A weight bench's backrest leans on a prop whose round foot (32 mm diameter, 72 mm of steel, 76 mm over its end plugs) lies across the top of an 80 mm wide steel tube sloping at 22 degrees; at five places along the tube, a left and a right piece must stop the foot from sliding down the slope or off the sides. The prop is 25 mm wide and runs on the tube's centreline; at worst it pushes with 2,940 N, down the slope at 41 degrees below horizontal, shared by the two pieces, yet a hand must be able to lift the foot out and move it to the next place, 120 mm along the tube at the nearest. At the middle place a stop under the backrest also lands on top with 810 N, 20 to 50 mm from the centreline, and 100,000 right-hand pieces are needed a year.

The foot has to be stopped rearward and sideways but stay free upward, so one folded strip does both: a lip across the tube's top and a fin along its side. At 100,000 a year it is stamped and folded, from 4 mm S355MC, which takes a fold of 4 mm inside radius.

The lip's face is upright and 30 mm high. The foot's centre lies 23.7 mm up, so 6.3 mm of lip stands above it and the load presses the foot into the corner. The lip starts 20 mm from the centreline, which leaves 7.5 mm beside the prop and 16 mm of bearing on the foot.

Resolved on the slope, the push puts about 1,500 N on each lip. Taken 14 mm from the fin's middle, with no help from a weld below, that gives 1,500 x 14 / 80 = 260 MPa: too much for S235, and at 1.5 times the load the fold's surface yields.

The fin clears the foot's plugs by 2 mm and reaches down the tube's side for welding.

The model, in CadQuery:

```python
"""Right catch. A fin that guides the prop's foot, and an inturned lip that bears it. The origin lies on the spine, in the lip's face."""

import cadquery as cq

SPINE = (40, 80, 8)
PLATE = 4
CATCH_H, CATCH_GAP, CATCH_ROOT, LIP_R = 30, 40, 6, 3
CATCH_FIN = [(CATCH_ROOT, 0, 1.5), (CATCH_ROOT, -17, 5), (48, -6, 90), (85, 14, 7), (36, CATCH_H, 110)]
SIDE_Y = SPINE[1] / 2


def outline(corners):
    """A face through corners (x, y, radius)."""
    wire = cq.Wire.makePolygon([cq.Vector(x, y, 0) for x, y, _ in corners], close=True)
    sketch = cq.Sketch().face(wire)
    for x, y, r in corners:
        if r:
            sketch = sketch.vertices(cq.selectors.NearestToPointSelector((x, y, 0))).fillet(r).reset()
    return sketch


plan = outline([(-PLATE, CATCH_GAP / 2, 0), (-PLATE, SIDE_Y + PLATE, 2 * PLATE), (100, SIDE_Y + PLATE, 0), (100, SIDE_Y, 0), (0, SIDE_Y, PLATE), (0, CATCH_GAP / 2, 0)])
side = outline([(-2 * PLATE, 0, 0), *CATCH_FIN, (-2 * PLATE, CATCH_H, 0)])

result = (
    cq.Workplane("XY", origin=(0, 0, -CATCH_H))
    .placeSketch(plan)
    .extrude(3 * CATCH_H)
    .intersect(cq.Workplane("XZ").placeSketch(side).extrude(100, both=True))
    .edges("|X")
    .edges("<Y")
    .fillet(LIP_R)
)
```
